A candle lantern needs a foot that keeps its warm floor off the table. The floor is the flat underside of a steel tray, 118.4 mm square and 0.8 mm thick; take its centre as the datum. The lantern with its candle weighs 15 N. Empty, its centre of mass lies 112 mm above the datum, and the open door can move it 12 mm sideways. It must not tip on a 10 degree slope. The foot should stay out of sight under the body, stand on polished tables without scratching them, and bear damp outdoors. 50,000 are needed a year.

The foot has to be wide, low and cheap. I make it as a shallow tray of 0.8 mm DC01, open underneath, notched and folded in a progressive die, then deburred, because its lower edges carry a soft trim, and powder coated against the damp.

At 108 mm square it sits 5.2 mm inside the tray's edge all round. With 10 mm of height and 1 mm of trim under it the centre of mass is 123 mm up, so the lantern tips at atan((54 - 12)/123), about 19 degrees.

An 80 mm window in the middle leaves a flat flange 12.6 mm wide, ample for spot welds to the tray. Inside the window the lantern's floor faces open air instead of a second sheet. The walls are lengthened to close the corners to a 0.2 mm seam, so no open notch shows at the foot.

Powder alone wouldn't spare a polished table: it lies thin on the cut edges of 0.8 mm sheet and wears through where the lantern is slid, and then steel scratches. So the lower edges of all four walls get a U-shaped trim of black silicone, 1 mm thick under the steel and glued on after coating with neutral-cure silicone, which doesn't attack the steel. Each wall takes a straight length of 100 mm, which ends 4 mm short of the corners so that the trims don't run into each other; the bare corners stand 1 mm clear of the table.

The part in FreeCAD (millimetres):

```python
"""Plinth, drawn upside down: z = 0 lies against the underside of the lantern's floor, and z points down to the table."""

import FreeCAD as App
import Part
from FreeCAD import Vector

SHEET = 0.8
BEND_R = 0.6  # inside radius of the folds
PLINTH_SIDE = 108
PLINTH_HEIGHT = 10  # steel only: a silicone trim, glued on after coating, adds 1 under the walls
PLINTH_WINDOW = 80  # leaves a flange for the welds
VENT_R = 1.5
SEAM = 0.2  # at the closed corners
FOLD = SHEET + BEND_R
CLOSED = (BEND_R - SEAM, FOLD)  # how far the side walls, and the front and back walls, reach past their folds


def rounded_block(width, length, bottom, top, radius):
    """A block reaching length to each side of the XZ plane, with its two long lower edges rounded."""
    block = Part.makeBox(width, 2 * length, top - bottom, Vector(-width / 2, -length, bottom))
    edges = [
        e
        for e in block.Edges
        if e.BoundBox.YLength > length and e.BoundBox.ZMax < (bottom + top) / 2
    ]
    return block.makeFillet(radius, edges)


def channel(side, height, length, sheet=SHEET, radius=BEND_R):
    """A strip with both edges folded up, reaching length to each side of the XZ plane."""
    outside = rounded_block(side, length, 0, height, sheet + radius)
    inside = rounded_block(side - 2 * sheet, length, sheet, height, radius)
    return outside.cut(inside)


def tray(side, height, wings, sheet=SHEET, radius=BEND_R):
    """A square floor on z = 0 with four walls folded up; wings lengthen the walls to close the corners."""
    fold = sheet + radius
    length = side / 2 - fold
    pieces = []
    for angle, wing in zip((0, 90), wings):
        reach = length + wing
        strip = [channel(side, height, length, sheet, radius)]
        for x in (-side / 2, side / 2 - sheet):
            strip.append(Part.makeBox(sheet, 2 * reach, height - fold, Vector(x, -reach, fold)))
        pieces += [s.rotated(Vector(0, 0, 0), Vector(0, 0, 1), angle) for s in strip]
    return pieces[0].multiFuse(pieces[1:]).removeSplitter()


window = Part.makeBox(
    PLINTH_WINDOW, PLINTH_WINDOW, SHEET, Vector(-PLINTH_WINDOW / 2, -PLINTH_WINDOW / 2, 0)
)
window = window.makeFillet(
    VENT_R, [e for e in window.Edges if e.BoundBox.ZLength > SHEET / 2]
)

plinth = tray(PLINTH_SIDE, PLINTH_HEIGHT, CLOSED).cut(window)  # open underneath

result = plinth
Part.show(result)
```
